Holds the four AA cells of a robot car, in series, on its deck. 2,000 a year.

Datum: centre of the underside; x across the cells, y along them.

- Cells 14.3 x 50.3 mm, alternately turned, at x ±7.5 and ±22.5.
- Contacts are riveted to the end walls on the cells' axes with 3 mm tubular rivets, except the second cell's spring, which shares the first cell's positive rivet. They take 0.8 mm at the positive end and 4.1 mm at the sprung end, where the spring pushes with 4.5 N; at the first cell they take 1.1 and 3.8 mm.
- A connecting strip, 24 mm long, joins the two middle cells at the +y wall. Nothing live may touch it.
- A thin slip is pulled up from the first cell's end; the cell must not come with it.
- Cells change by finger.
- Tabs on the deck leave 63.4 x 59.4 mm, rivet ends included. The supply lead, 3.5 mm across, leaves at +y near x 15 and must not tug on its joints; there 6 mm more is free. Its red core, 1.2 mm across, is soldered to a tag inside the +y wall, 5.3 mm below the axis of the cell at x 22.5, and goes out through the wall there.

Cell plus contacts make 50.3 + 0.8 + 4.1 = 55.2 mm. With 1.4 mm end walls the holder is 58 mm long; across the cells it is 63 mm. I mould it in ABS, which insulates and is stiff enough for the springs. Its floor is 1.2 mm thick, and the walls stand 15.5 mm high, level with the cells' tops.

The side walls end in lips that reach 2.1 mm over the outer cells, so pulling the slip does not lift the first one. The inner cells go in last and lock the outer ones there. Mould blades form the lips' undersides through windows in the floor, so nothing has to be sprung off. Between the lips the sides drop to 10.5 mm for a finger.

Low dividers keep the cells apart, and two fins fence off the middle strip. The rivet holes are 3.1 mm. Outside the +y wall, two jaws 3 mm apart squeeze the 3.5 mm lead, so a pull stops there.

The model, in FreeCAD:

```python
"""Cell holder."""

import FreeCAD as App
import Part
from FreeCAD import Vector
from math import acos, cos, pi, radians, sin, sqrt, tan

DRAFT = 1  # degrees, on moulded walls
LEAN = tan(radians(DRAFT))
SHAFT_DRAFT = 0.55
PACK_W = 63
PACK_L = 58
PACK_H = 15.5
PACK_WALL = 1.4
PACK_FLOOR = 1.2
PACK_CORNER, PACK_SIDE_H, PACK_NOTCH, PACK_WINDOW = 7, 10.5, 13, (3, 7)
PACK_HOLE_X, PACK_HOLE_D = 26, 2.5  # spare fixing holes
CELL_D = 14.3
CELL_PITCH = 15
CELL_Z = PACK_FLOOR + CELL_D / 2
CELL_XS = [(k - 1.5) * CELL_PITCH for k in range(4)]
CELL_LIP, CELL_PLAY = 2.1, 0.2  # the side walls' lips reach so far over the outer cells, which the inner ones then lock in
DIVIDER_T, DIVIDER_H, DIVIDER_LOW, DIVIDER_END, FIN_DEPTH = 0.9, 4.2, 2.8, 10, 1.3
TAG_L = 5.3
CORE_HOLE = 1.8
EYELET_HOLE = 3.1
EYELET_RING = (6.2, 7.4, 0.3)
PLUS_ENDS = (-1, 1, -1, 1)  # the wall that each cell's positive pole faces
PLUS_CONTACTS = [(end, cell) for cell, end in enumerate(PLUS_ENDS)]
SPRING_CONTACTS = [(-end, cell) for end, cell in PLUS_CONTACTS if cell != 1]  # the second cell's spring is held by its tail, under the first cell's eyelet
GRIP_AT = (CELL_PITCH, PACK_L / 2 + 2.2, 3.8)
GRIP_L = 5
GRIP_DEPTH = 4.2
GRIP_WALL = 1.4
GRIP_GAP = 3


def prism(points, direction):
    """A polygon, extruded."""
    return Part.Face(Part.makePolygon(points + points[:1])).extrude(direction)


def ridge(width, height, angle, half_length, x=0, z=0):
    """A bar along y with a trapezoid section that stands at height z; the width is that of its wider side."""
    inset = height / tan(radians(angle))
    low, high = width / 2 + min(inset, 0), width / 2 - max(inset, 0)
    section = [(x - low, z), (x + low, z), (x + high, z + height), (x - high, z + height)]
    return prism([Vector(px, -half_length, pz) for px, pz in section], Vector(0, 2 * half_length, 0))


def tapered_block(width, length, height, taper, at):
    """A block that stands centred at a point and narrows upward by the taper on each side."""
    x, y = width / 2, length / 2
    inset = height * tan(radians(taper))
    block = Part.makeWedge(-x, 0, -y, -y + inset, -x + inset, x, height, y, y - inset, x - inset)
    return block.rotated(Vector(0, 0, 0), Vector(1, 0, 0), 90).translated(Vector(*at))


def cored(diameter, z0, z1, at=((0, 0),)):
    """Moulded holes that have their diameter at z1 and widen toward z0."""
    wide = diameter / 2 + (z1 - z0) * tan(radians(SHAFT_DRAFT))
    return [Part.makeCone(wide, diameter / 2, z1 - z0, Vector(x, y, z0)) for x, y in at]


def cell_room():
    """The inside of the holder; its end walls have their stated thickness at the cells' axes."""
    return tapered_block(3 * CELL_PITCH + CELL_D, PACK_L - 2 * PACK_WALL - 0.6 * CELL_D * LEAN, PACK_H, -0.6 * DRAFT, (0, 0, PACK_FLOOR))


def lip_length():
    return PACK_L / 2 - PACK_WALL - PACK_NOTCH / 2


def under_lips():
    """The room under the four lips, which runs down through windows in the floor."""
    radius, axis = CELL_D / 2 + CELL_PLAY, CELL_XS[-1]
    reach = CELL_D / 2 - CELL_LIP - 0.1
    top = CELL_Z + sqrt(radius ** 2 - reach ** 2)
    middle = acos(reach / radius) / 2
    y = -PACK_L / 2
    points = [
        Vector(axis + reach, y, top),
        Vector(axis + reach - top * LEAN, y, 0),
        Vector(axis + radius + CELL_Z * LEAN, y, 0),
        Vector(axis + radius, y, CELL_Z),
    ]
    arc = Part.Arc(points[-1], Vector(axis + radius * cos(middle), y, CELL_Z + radius * sin(middle)), points[0])
    outline = Part.Wire(Part.makePolygon(points).Edges + [arc.toShape()])
    side = Part.Face(outline).extrude(Vector(0, PACK_L, 0))
    sides = Part.makeCompound([side, side.mirror(Vector(0, 0, 0), Vector(1, 0, 0))])
    offset = (PACK_NOTCH + lip_length()) / 2
    spans = [tapered_block(2 * PACK_W, lip_length() + 0.4, PACK_H, 0.6 * DRAFT, (0, s * offset, 0)) for s in (-1, 1)]
    return sides.common(Part.makeCompound(spans))


def dividers():
    """Walls between the cells: low in the middle, and stopping short of the end walls, where links cross."""
    end = PACK_L / 2 - PACK_WALL - 2
    walls = []
    for cell_x in CELL_XS[:3]:
        x = cell_x + CELL_PITCH / 2
        wall = ridge(DIVIDER_T + 2 * DIVIDER_H * LEAN, DIVIDER_H, 90 - DRAFT, end, x, PACK_FLOOR)
        foot = ridge(2.6, DIVIDER_LOW - 0.2, 75, end, x, PACK_FLOOR)
        walls.append(wall.fuse(foot).removeSplitter())
    half = [(end, 0), (end - 1, DIVIDER_H), (end - DIVIDER_END, DIVIDER_H), (PACK_NOTCH / 2, DIVIDER_LOW)]
    outline = half + [(-y, z) for y, z in reversed(half)]
    side_view = prism([Vector(-PACK_W / 2, y, PACK_FLOOR + z) for y, z in outline], Vector(PACK_W, 0, 0))
    return [wall.common(side_view) for wall in walls]


def jaw_outline(y, z, inset):
    """A rounded rectangle across the y axis."""
    radius = 0.4 - inset
    dx, dz = GRIP_L / 2 - inset - radius, GRIP_WALL / 2 - inset - radius
    corners = []
    for k, (sx, sz) in enumerate([(1, 1), (-1, 1), (-1, -1), (1, -1)]):
        angles = [(k + part) * pi / 2 for part in (0, 0.5, 1)]
        corners.append([Vector(GRIP_AT[0] + sx * dx + radius * cos(a), y, z + sz * dz + radius * sin(a)) for a in angles])
    edges = []
    for k, corner in enumerate(corners):
        edges.append(Part.Arc(*corner).toShape())
        edges.append(Part.LineSegment(corner[-1], corners[(k + 1) % 4][0]).toShape())
    return Part.Wire(edges)


def make_cell_holder():
    inside, (ring_in, ring_out, ring_depth) = PACK_L / 2 - PACK_WALL, EYELET_RING
    lip = CELL_XS[-1] + CELL_D / 2 - CELL_LIP

    # between the lips
    opening = cell_room().common(ridge(2 * (lip + 4 * LEAN), PACK_H, 90 + DRAFT, PACK_L, 0, PACK_FLOOR))
    # full width between the lips
    opening = opening.fuse(tapered_block(3 * CELL_PITCH + CELL_D + 2 * CELL_PLAY, PACK_NOTCH, PACK_H, -0.6 * DRAFT, (0, 0, PACK_FLOOR))).removeSplitter()

    holder = ridge(PACK_W, PACK_H, 90 - DRAFT, PACK_L / 2)
    corners = [e for e in holder.Edges if e.BoundBox.ZMin > PACK_H - 0.01 and abs(e.CenterOfMass.x) > 1]
    holder = holder.makeFillet(PACK_CORNER, corners)
    holder = holder.cut(opening).cut(under_lips())

    # the side walls are low between the lips, for a finger
    finger = [(-PACK_NOTCH / 2 - 0.5, PACK_SIDE_H), (PACK_NOTCH / 2 + 0.5, PACK_SIDE_H), (PACK_NOTCH / 2 + 3.5, PACK_H), (-PACK_NOTCH / 2 - 3.5, PACK_H)]
    holder = holder.cut(prism([Vector(-PACK_W, y, z) for y, z in finger], Vector(2 * PACK_W, 0, 0)))

    # fins that fence off the middle link
    fins = [tapered_block(DIVIDER_T + 0.3, 2 * FIN_DEPTH, PACK_H - PACK_FLOOR - 0.5, 0.6 * DRAFT, (x, inside, PACK_FLOOR)) for x in (-CELL_PITCH, CELL_PITCH)]
    holder = holder.multiFuse(dividers() + fins).removeSplitter()

    for hole in cored(PACK_HOLE_D, 0, PACK_FLOOR, [(-PACK_HOLE_X, 0), (PACK_HOLE_X, 0)]):
        holder = holder.cut(hole)

    for end, cell in PLUS_CONTACTS + SPRING_CONTACTS:
        at, inward = Vector(CELL_XS[cell], end * PACK_L / 2, CELL_Z), Vector(0, -end, 0)
        holder = holder.cut(Part.makeCylinder(EYELET_HOLE / 2, PACK_WALL + 1, at, inward))
        ring = Part.makeCylinder(ring_out / 2, ring_depth, at, inward)
        if (end, cell) != PLUS_CONTACTS[0]:  # that one is sunk, as it also grips a spring's tail
            ring = ring.cut(Part.makeCylinder(ring_in / 2, ring_depth, at, inward))
        holder = holder.cut(ring)

    window_depth = 2 * PACK_WALL + 1
    holder = holder.cut(Part.makeBox(PACK_WINDOW[0], window_depth, PACK_WINDOW[1], Vector(-PACK_WINDOW[0] / 2, -PACK_L / 2 - window_depth / 2, PACK_FLOOR + 1.5)))

    # way out for the red core
    holder = holder.cut(Part.makeCylinder(CORE_HOLE / 2, PACK_WALL + 1, Vector(CELL_XS[3], PACK_L / 2, CELL_Z - TAG_L), Vector(0, -1, 0)))

    # two jaws that squeeze the supply lead's sheath
    jaws = []
    for side in (-1, 1):
        z = GRIP_AT[2] + side * (GRIP_GAP + GRIP_WALL) / 2
        root = jaw_outline(PACK_L / 2, z, 0)
        tip = jaw_outline(PACK_L / 2 + GRIP_DEPTH, z, GRIP_DEPTH * tan(radians(0.6 * DRAFT)))
        jaws.append(Part.makeLoft([root, tip], True, True))
    return holder.multiFuse(jaws).removeSplitter()


result = make_cell_holder()
Part.show(result)
```
